- Closes a camera box from below, while a prism inside looks down through it at a circuit board. 200 a year.
- Datum: the prism's upright axis (x = y = 0, rearward positive) and the box's underside z = 0.
- The box's walls are 100 mm apart inside. The front plate's inner face is at y = -30, and the box ends at y = 268.
- Screws: M3 through the 4 mm front plate at x = -8 and 43, z = 5; M3 through each 8 mm side wall at y = 238, z = 5.
- The prism is 36 mm square, with lamps round it. Its cradle leaves 32 x 32 mm of it open below.
- A key must reach three adjusting screws from below, at (28, -14), (28, 14) and (-28, 0).
- Leads hang down to z = 11.7.
- The box's mounting screws are inside, so the floor comes off for service. The box moves often and should be light.

Four screws in the edges hold the floor, so it can be taken off without touching lid or optics. For M3 threads in an edge I want solid metal around them: at 10 mm thickness, 3.5 mm remains above and below.

One window, 72 x 46 mm, serves the prism's view, its light and the key. It runs from y = -17 to 29, so all three adjusting screws lie inside it. In front of it a 13 mm bar is left, enough for the blind front threads.

The rest needs no thickness. Behind the window a pocket of 84 x 180 mm is milled 7 mm deep, leaving 3 mm. That takes out 84 x 180 x 7 mm³ of aluminium, or 0.29 kg.

The piece is 6061-T6 plate, milled, with cross holes drilled in a jig and a black powder coat against reflections.

The floor is 99.5 mm wide between walls 100 mm apart. At the full 100 mm it wouldn't go in: a coat of 0.06 to 0.1 mm on each edge and each wall would make it 0.24 to 0.4 mm too wide. At 99.5 mm, with 0.1 mm of coat on both edges and both walls, 0.1 mm of play is left.

The part in CadQuery (millimetres):

```python
"""Camera floor, drawn where it stands in the machine: the prism's axis is at x = 0, y = 352, and the box's underside at z = 484."""

import cadquery as cq

BOTH = (-1, 1)
TOOL_Y = 352  # the prism's upright axis
CAMERA_HALF, CAMERA_Y, CAMERA_Z, CAMERA_WALL, CAMERA_FRONT_T = 58, (318, 620), (484, 570), 8, 4
CAMERA_INNER = CAMERA_HALF - CAMERA_WALL
PITCH = {3: 0.5}


def tap_holes(piece, mouths, d, length, way):
    """Threads at their major diameter: blind with a deeper core hole."""
    thread = length + 1
    core = thread + 2.5 * PITCH[d]
    piece = piece.cut(mouths.circle(d / 2).extrude(way * thread))
    return piece.cut(mouths.circle((d - PITCH[d]) / 2).extrude(way * core))


CAMERA_BODY_Y = (CAMERA_Y[0] + CAMERA_FRONT_T, CAMERA_Y[1])


def make_camera_floor():
    """The prism looks down at the board through it."""
    half = CAMERA_INNER - 0.25  # room for the powder coat on its edges and on the walls
    y0, y1 = CAMERA_BODY_Y
    floor = (
        cq.Workplane("XY", origin=(0, (y0 + y1) / 2, CAMERA_Z[0]))
        .box(2 * half, y1 - y0, 10, centered=(True, True, False))
    )
    window = (
        cq.Workplane("XY", origin=(0, TOOL_Y + 6, CAMERA_Z[0]))
        .rect(72, 46)
        .extrude(10)
        .edges("|Z")
        .fillet(6)
    )
    pocket = (
        cq.Workplane("XY", origin=(0, (395 + 575) / 2, CAMERA_Z[0] + 3))
        .rect(84, 575 - 395)
        .extrude(7)
        .edges("|Z")
        .fillet(8)
    )
    floor = floor.cut(window).cut(pocket)

    chin = cq.Workplane("XZ", origin=(0, CAMERA_Y[0], 489)).pushPoints([(-8, 0), (43, 0)])
    floor = tap_holes(floor, chin, 3, 10, -1)
    for s in BOTH:
        side = cq.Workplane("YZ", origin=(s * CAMERA_HALF, 590, 489))
        floor = tap_holes(floor, side, 3, 14, -s)
    return floor


result = make_camera_floor()
```
